- A slide rail between a crawler's track frame and its rubber belt, one above and one below. 48 a year.
- Seat: a flat steel face 34 mm from the track's centre line, straight for about 240 mm.
- The belt's teeth pass at 37 mm from that centre line. A channel 12 mm wide and 3 mm deep runs through the middle of the teeth.
- The rail must also keep the belt from wandering sideways.
- The frame has a removable cover that begins 22 mm to one side of the belt's middle. The cover must lift off with the rail in place.
- Load on the lower rail: 220 N, sliding at 0.13 m/s, and about 110 N sideways in turns.
- Wet, gritty, alkaline; no grease.

HDPE slides wet without grease and stands alkali. Forty-eight a year don't pay for a mould, so the strip is milled from sheet.

The base is 3 mm thick, which brings its face to 37 mm, level with the belt's teeth. It is 205 mm long and 36 mm wide. Half of that width is 18 mm, 4 mm short of the cover's joint, so the cover comes off freely.

A rib 11 mm wide and 3 mm high runs in the belt's channel with 0.5 mm of play each side and takes the side load. Its ends are round, so the channel's edges don't catch.

Three countersunk M3 screws, 88 mm apart, go through the rib. There the plastic is 6 mm deep, so the heads can lie 2 mm below the rib's top, each under a 7 mm bore, and still have 2.3 mm under them. Flush heads would leave nothing for wear: the rib is as high as the channel is deep, so the belt runs on its top, and the steel would stand into the rubber as soon as the plastic wears. The screws are M3 x 8 and reach 4 mm into the frame. The strip must be replaced before 2 mm has worn off the rib.

The model, in build123d:

```python
"""Wear strip. z = 0 is its seat, 34 mm from the track's centre line, and z points to the belt; x runs along the belt."""

from build123d import *

PITCH = {1.6: 0.35, 2.5: 0.45, 3: 0.5, 4: 0.7, 5: 0.8, 6: 1, 8: 1.25, 10: 1.5}
CLEAR = {1.6: 1.8, 2.5: 2.9, 3: 3.4, 4: 4.5, 5: 5.5, 6: 6.6, 8: 9, 10: 11}
COUNTERSINK = 2.24  # ISO 10642 head, in diameters
BELT_TOOTH_H = 3
GUIDE_W = 11
GUIDE_H = BELT_TOOTH_H
STRIP = (205, 36, 3)
STRIP_SCREWS = (-88, 0, 88)  # M3 x 8
HEAD_BORE, HEAD_SUNK = 7, 2  # the rib can wear by that depth before the belt meets the heads
SIDES = {"+X": (1, 0, 0), "-X": (-1, 0, 0), "+Y": (0, 1, 0), "-Y": (0, -1, 0), "+Z": (0, 0, 1), "-Z": (0, 0, -1)}
CUT = Mode.SUBTRACT


def on_side(side, at, spots):
    """Places on the face that looks toward side, each with z out of the metal. A spot gives the two other coordinates."""
    k = "XYZ".index(side[1])
    return [Plane((*spot[:k], at, *spot[k:]), z_dir=SIDES[side]).location for spot in spots]


def outline(*corners):
    """A sketch through corners (x, y), or (x, y, radius) where they are rounded."""
    area = sum(a[0] * b[1] - a[1] * b[0] for a, b in zip(corners, corners[1:] + corners[:1]))
    with BuildSketch() as flat:
        Polygon(*[c[:2] for c in corners[:: 1 if area > 0 else -1]], align=None)
        for x, y, *r in corners:
            if r and r[0]:
                fillet(flat.vertices().sort_by_distance((x, y, 0))[0], r[0])
    return flat.sketch


def panel(x0, x1, y0, y1, r=0):
    return outline((x0, y0, r), (x1, y0, r), (x1, y1, r), (x0, y1, r))


def slot(a, b, width):
    with BuildSketch() as flat:
        SlotCenterPoint(((a[0] + b[0]) / 2, (a[1] + b[1]) / 2), b, width)
    return flat.sketch


def slab(sketch, z0, z1, mode=Mode.ADD, on=Plane.XY):
    """Extrudes a sketch from z0 to z1 above a plane."""
    extrude(on.offset(z0) * sketch, amount=z1 - z0, dir=on.z_dir, mode=mode)


def half_section(outer, inner=None):
    """Half of a round piece from points (diameter, z), both lists rising in z. A third number is a chamfer; ("arc", radius) bulges to the next point."""
    path = [*outer, *(inner or [(0, outer[0][1]), (0, outer[-1][1])])[::-1]]
    points, arcs = [], {}
    for k, p in enumerate(path):
        if p[0] == "arc":
            arcs[len(points)] = p[1]
            continue
        here = Vector(p[0] / 2, p[1])
        if len(p) > 2:
            points += [here + (Vector(q[0] / 2, q[1]) - here).normalized() * p[2] for q in (path[k - 1], path[(k + 1) % len(path)])]
        else:
            points.append(here)
    with BuildSketch() as flat:
        with BuildLine():
            for k, b in enumerate(points):
                if (b - points[k - 1]).length > 1e-6:
                    RadiusArc(points[k - 1], b, -arcs[k]) if k in arcs else Line(points[k - 1], b)
        make_face()
    return flat.sketch


def spun(outer, inner=None, mode=Mode.ADD):
    revolve(Plane.XZ * half_section(outer, inner), Axis.Z, mode=mode)


def hole(side, at, spots, d, depth, thread=0, pitch=0, sink=0, fit=False):
    """Holes from a face. thread: tapped so deep; sink: the mouth's countersink or lead-in; fit: reamed or bored to H7."""
    core = d - (pitch or PITCH[d]) if 0 < thread < depth else d
    mouth = [(d, (d - sink) / 2), (sink, 0)] if sink else [(d, 0)]
    with BuildPart(mode=Mode.PRIVATE) as tool:
        spun([(core, -depth), *([(core, -thread), (d, -thread)] if core < d else []), *mouth])
    add([place * tool.part for place in on_side(side, at, spots)], mode=CUT)


def countersunk(side, at, spots, m, depth):
    hole(side, at, spots, CLEAR[m], depth, sink=COUNTERSINK * m)


top = STRIP[2] + GUIDE_H
with BuildPart() as strip:
    slab(panel(-STRIP[0] / 2, STRIP[0] / 2, -STRIP[1] / 2, STRIP[1] / 2, 6), 0, STRIP[2])
    slab(slot((GUIDE_W - STRIP[0] / 2, 0), (STRIP[0] / 2 - GUIDE_W, 0), GUIDE_W), STRIP[2], top)
    spots = [(x, 0) for x in STRIP_SCREWS]
    hole("+Z", top, spots, HEAD_BORE, HEAD_SUNK)
    countersunk("+Z", top - HEAD_SUNK, spots, 3, top - HEAD_SUNK)

result = strip.part
```
